When a centrifuge's lid shuts, a steel blade 26 mm wide and 1.9 mm thick, tapered to 23 mm at its tip, drops into a lock in a plastic turret; this part guides the blade and covers the turret's open top. Measured forward from the face of the drum behind (radius 205 mm) and sideways from the midline, the shut blade lies 6.55 to 8.45 mm forward and must not touch a lever whose face is at 5.06; the turret's mouth is 55 mm wide at its front, 16.8 mm forward, and widens by 32° a side toward the drum, whose rounded edge has drawn in to radius 202.75 mm at this level. Two level tabs, 15 to 27 mm either side of the midline, offer M3 threads at 21 mm, 9.3 mm forward; a crooked lid may bring the tip down on the part with 50 N, wet cloths wipe it, and we build 3,000 machines a year.

A flat piece does all of this, so it is laser cut from 1.52 mm 304 and tumbled to take off the burrs. Stainless steel needs no coating, which the blade would rub off and wet cloths would then find.

The slot is 27.2 mm wide. That leaves 0.6 mm each side of the blade, and the tapered tip still enters when the lid comes down 2.1 mm to one side. The slot's back edge is 5.8 mm forward of the drum's face, so a blade pushed back stops there, 0.7 mm short of the lever. The slot is 9 mm deep, and the rest of it lies in front of the blade.

A tip that misses sideways lands at the slot's end, only 1.4 mm from a tab, so its 50 N hardly bends the plate. The sides follow the turret's 32° and overlap its mouth by about 1.2 mm. The back is an arc of radius 203 mm, which closes the gap to the drum to 0.25 mm.

CAD program (CadQuery, mm):

```python
"""Latch plate. The origin lies on the drum's axis, level with the plate's underside; forward is -y, so the drum's face is at y = -205."""

from math import radians, tan
import cadquery as cq

CLEAR_M3 = 3.4
DRUM_R = 205
TURRET_W, TURRET_SPREAD, LATCH_T, LATCH_FRONT, LATCH_SLOT = 57, 32, 1.52, 17.5, (27.2, 9)
LATCH_Y = -215.3  # the slot's back edge keeps the striker off the lever
LATCH_SCREWS = [(s * 21, LATCH_Y + 1) for s in (-1, 1)]

spread, front = tan(radians(TURRET_SPREAD)), -DRUM_R - LATCH_FRONT

drum = cq.Workplane("XY").circle(DRUM_R - 2).extrude(LATCH_T)
slot = (
    cq.Workplane("XY", origin=(0, LATCH_Y, 0))
    .rect(*LATCH_SLOT)
    .extrude(LATCH_T)
    .edges("|Z")
    .fillet(1)
)
screws = cq.Workplane("XY").pushPoints(LATCH_SCREWS).circle(CLEAR_M3 / 2).extrude(LATCH_T)

plate = (
    cq.Workplane("XY")
    .polyline([
        (-TURRET_W / 2, front),
        (TURRET_W / 2, front),
        (TURRET_W / 2 + 30 * spread, front + 30),
        (-TURRET_W / 2 - 30 * spread, front + 30),
    ])
    .close()
    .extrude(LATCH_T)
    .edges("|Z")
    .edges("<Y")
    .fillet(6)
    .cut(drum)
    .cut(slot)
    .cut(screws)
)

result = plate
```
